This is the wall of a small open display box that hangs on a wheel axle, and people must see the letters inside through it. Measured from the axle, it stands on a floor ledge 27.5 mm below and ends level with the neighbouring end walls, 22 mm above, whose outer top edges are rounded to 2 mm. Its ends sit in ledges of those end walls, 93 mm apart. All ledges are 3 mm wide, and floor and end walls are clear acrylic. An axle mount, also acrylic, passes a 7.7 mm spigot through the wall and bears on its outer face with a 19 mm flange; both mounts of the box must be brought into line when it is put together. Lifting the cart by a wheel puts 0.22 N·m into the wall there. Ten are needed a year.

Clear acrylic is the natural choice: it shows the letters, and solvent cement joins it to its neighbours without brackets. I laser-cut it from 3 mm sheet, 93 × 49.5 mm, which fills the ledges flush.

The mount's moment bends the sheet beside the flange. With half of it on each side and a strip as wide as the flange, the stress is 110 N·mm / (19 × 3² / 6) = 3.9 MPa, which is low for acrylic.

The hole is 8 mm for the 7.7 mm spigot. The 0.15 mm of play all round lets the mounts be lined up while the cement is wet, so the hole itself need not be exact. After cutting, the outer top edge is milled to a 2 mm radius to run on from the end walls. The bottom and end edges stay square because they are cemented. Laser-cut edges hold stress, and would craze where the solvent cement wets them, at the ledges and round the hole. So the panel is annealed after milling and before cementing: two hours at 80 °C, then slow cooling in the oven.

The part in build123d (millimetres):

```python
"""Side panel. Lying on its outer face, about the axle."""

from build123d import *

WHEEL_R = 50
BOX_L = 98
BOX_H = 54
PANEL_T = 3
REBATE = 0.5
BOX_CORNER_R = 2
AXLE_OVER_BOTTOM = 32
FLOOR_T = 5
BOX_Z = WHEEL_R - AXLE_OVER_BOTTOM
WALL_Z = BOX_Z + FLOOR_T - REBATE
WALL_H, SIDE_L = BOX_Z + BOX_H - WALL_Z, BOX_L - 2 * (PANEL_T - REBATE)
SPIGOT_HOLE_D = 8
UP = (Align.CENTER, Align.CENTER, Align.MIN)


def bottom_edges(part):
    return part.edges().group_by(Axis.Z)[0]


with BuildPart() as panel:
    with Locations((0, WALL_Z + WALL_H / 2 - WHEEL_R)):
        Box(SIDE_L, WALL_H, PANEL_T, align=UP)
    fillet(bottom_edges(panel).sort_by(Axis.Y)[-1], BOX_CORNER_R)
    Hole(SPIGOT_HOLE_D / 2)

result = panel.part
```
